Please draw the spindle of a small optical encoder. It turns at up to 3,000 rpm and carries a glass disc whose run-out shows directly in the reading.

From its front end: a coupling 16 mm across drives it through a tongue that needs a slot 3 wide and enters by 2.1. Two bearings, 8 × 16 × 5, sit at 5.5 to 10.5 and 12 to 17. A wave washer pushes their outer rings apart with 10 N, so the inner rings need a stop at each end. The disc's hub, bore 6 H6, is pressed on from 17 to 20.5 and is the rear stop.

The housing has an opening of 19 up to 4.3, then 13.8 up to the first bearing. Loads are friction and preload only. Temperature goes to 100 °C. Make 10,000 a year.

Run-out decides the order of work. The spindle is turned from bar and parted off, slotted, then ground on its seats. Stainless 303 cuts cleanly and doesn't rust beside the optics.

The head is 16 mm across to match the coupling and 3.8 mm long. It ends 0.5 mm before the housing narrows. The slot is 2.5 mm deep, so the tongue stays 0.4 mm off its floor and 1.3 mm of head remains under it.

Next comes a neck of 10.2 mm. Its shoulder stops the first inner ring but stays well inside the outer one, and it passes the 13.8 mm opening with 1.8 mm all round.

One straight journal of 8.005 mm carries both bearings. At 17 mm it steps down to 6.02 mm for the hub. The hub is pressed home against that step, so the step's position sets the preload. The fit is 0.008 to 0.024 mm tight.

With a plain corner at 17 mm, the hub can't quite get home. The grinding wheel leaves a radius of about 0.2 mm there, and the sharp edge of the hub's bore stops on it, up to 0.2 mm short, which takes up to 3 N off the preload. So a relief groove 0.5 mm wide and 0.2 mm deep is turned into the hub's seat at the foot of the step, and the wheel runs out in it. That leaves 2.5 mm of seat to grip the hub. Another groove like it, in the journal at the 5.5 mm shoulder, lets the first inner ring sit flat.

CAD program (CadQuery, mm):

```python
"""Encoder spindle."""

import cadquery as cq

LEAD = 0.5  # lead-in chamfer
SMALL_BEARING, SMALL_BEARING_Z = (8, 16, 5), 150.5  # two 688 in the encoder, back to back
SMALL_WAVE = (15.8, 12.8, 0.15, 1.5)  # between the outer rings of the two 688; 2.2 high when free: 10 N of preload
COUPLING_D = 16
COUPLING_Z = 142.4
SLOT_W = 3
SLOT_DEPTH = 2.5
SLIDER_GAP = 2.6
SPINDLE_HEAD_L, SPINDLE_NECK_D, SPINDLE_END_D, SPINDLE_FIT, SMALL_FIT = 3.8, 10.2, 6, 0.02, 0.005
UNDERCUT_W, UNDERCUT_DEPTH = 0.5, 0.2  # relief grooves at the foot of both shoulders, in which the grinding wheel runs out
DISC_Z = 165.5
SMALL_WAVE_Z = SMALL_BEARING_Z + SMALL_BEARING[2]
SMALL_BEARING_ZS = SMALL_BEARING_Z, SMALL_WAVE_Z + SMALL_WAVE[3]
SMALL_BEARING_END = SMALL_BEARING_ZS[1] + SMALL_BEARING[2]
SPINDLE_Z = COUPLING_Z + SLIDER_GAP

SPINDLE_L = DISC_Z - SPINDLE_Z
SPINDLE_LINE = [
    (SPINDLE_END_D / 2 - 0.3, SPINDLE_L), ((SPINDLE_END_D + SPINDLE_FIT) / 2, SPINDLE_L - LEAD), ((SPINDLE_END_D + SPINDLE_FIT) / 2, SMALL_BEARING_END - SPINDLE_Z + UNDERCUT_W),
    ((SPINDLE_END_D + SPINDLE_FIT) / 2 - UNDERCUT_DEPTH, SMALL_BEARING_END - SPINDLE_Z + UNDERCUT_W), ((SPINDLE_END_D + SPINDLE_FIT) / 2 - UNDERCUT_DEPTH, SMALL_BEARING_END - SPINDLE_Z),
    (SMALL_BEARING[0] / 2 - 0.3, SMALL_BEARING_END - SPINDLE_Z), ((SMALL_BEARING[0] + SMALL_FIT) / 2, SMALL_BEARING_END - SPINDLE_Z - 0.3),
    ((SMALL_BEARING[0] + SMALL_FIT) / 2, SMALL_BEARING_Z - SPINDLE_Z + UNDERCUT_W),
    ((SMALL_BEARING[0] + SMALL_FIT) / 2 - UNDERCUT_DEPTH, SMALL_BEARING_Z - SPINDLE_Z + UNDERCUT_W), ((SMALL_BEARING[0] + SMALL_FIT) / 2 - UNDERCUT_DEPTH, SMALL_BEARING_Z - SPINDLE_Z),
    (SPINDLE_NECK_D / 2, SMALL_BEARING_Z - SPINDLE_Z), (SPINDLE_NECK_D / 2, SPINDLE_HEAD_L), (COUPLING_D / 2 - 0.3, SPINDLE_HEAD_L), (COUPLING_D / 2, SPINDLE_HEAD_L - 0.3), (COUPLING_D / 2, 0),
]


def make_encoder_spindle():
    slot = cq.Workplane("XY").box(SLOT_W, 2 * COUPLING_D, SLOT_DEPTH, centered=(True, True, False))
    return (
        cq.Workplane("XZ")
        .polyline([(0, SPINDLE_L), *SPINDLE_LINE, (0, 0)])
        .close()
        .revolve(360, (0, 0, 0), (0, 1, 0))
        .cut(slot)
    )


result = make_encoder_spindle()
```
